The spine of a waitress-shaped robot carries arms, trays, body and head. Heights are from its lower end.

- It is welded to a foot plate at 0 and a cap at 1,093 mm.
- Two arm sockets are welded to its left and right faces at 1,006 mm. Each has a round pilot of 20 mm that enters the wall to line it up.
- Steadying plates are welded round it, their tops at 294 and 771 mm. The lower one is screwed to a deck, which holds it sideways.
- Two decks slide in round it through slots 46 mm wide.

The arms bring 102 N m of forward bending in the worst case, from full trays and a guest's hand on their front rim, 532 mm ahead. About 400 N presses down. The trays should not visibly droop. One per robot, 300 a year.

Stiffness decides, because any lean is magnified at the trays. A square tube gives flat faces for the sockets and is stock material, so the part is one saw cut of S235 steel, 1,093 mm long, and one drilled hole.

At 40 × 40 × 2 mm, with rounded corners, the second moment is 70,700 mm⁴. The deck holds it sideways but doesn't keep it from turning, so it bends all the way up from the foot. Over those 1,006 mm to the arms, with no help from the deck counted, 102 N m tilts it by 0.0069 rad, or 0.4°, which drops the trays' front by 3.7 mm. A 30 mm tube of the same wall would drop it by over 9 mm. The size also passes the 46 mm slots with 3 mm each side.

One 20 mm hole goes through both side walls at 1,006 mm, so the two sockets' pilots share one axis. Stress there is 30 MPa. The 400 N downward adds less than 2 MPa.

The model, in build123d:

```python
"""Column."""

from build123d import *

X = Vector(1, 0, 0)
BASE_T = 6
BASE_Z = 120
BASE_TOP = BASE_Z + BASE_T
COLUMN = 40
COLUMN_WALL = 2
COLUMN_R = 3
FOOT_T = 8
CAP_Z = 1227
SOCKET_PILOT = 20
SOCKET_Z = 1140


def facing(at, way):
    """A place whose z axis points that way."""
    return Location(Plane(at, z_dir=way))


COLUMN_Z = BASE_TOP + FOOT_T
COLUMN_L = CAP_Z - COLUMN_Z

with BuildPart() as column:
    with BuildSketch():
        RectangleRounded(COLUMN, COLUMN, COLUMN_R)
        RectangleRounded(COLUMN - 2 * COLUMN_WALL, COLUMN - 2 * COLUMN_WALL, COLUMN_R - COLUMN_WALL, mode=Mode.SUBTRACT)
    extrude(amount=COLUMN_L)
    with Locations(facing((0, 0, SOCKET_Z - COLUMN_Z), X)):
        Cylinder(SOCKET_PILOT / 2, COLUMN, mode=Mode.SUBTRACT)

result = column.part
```
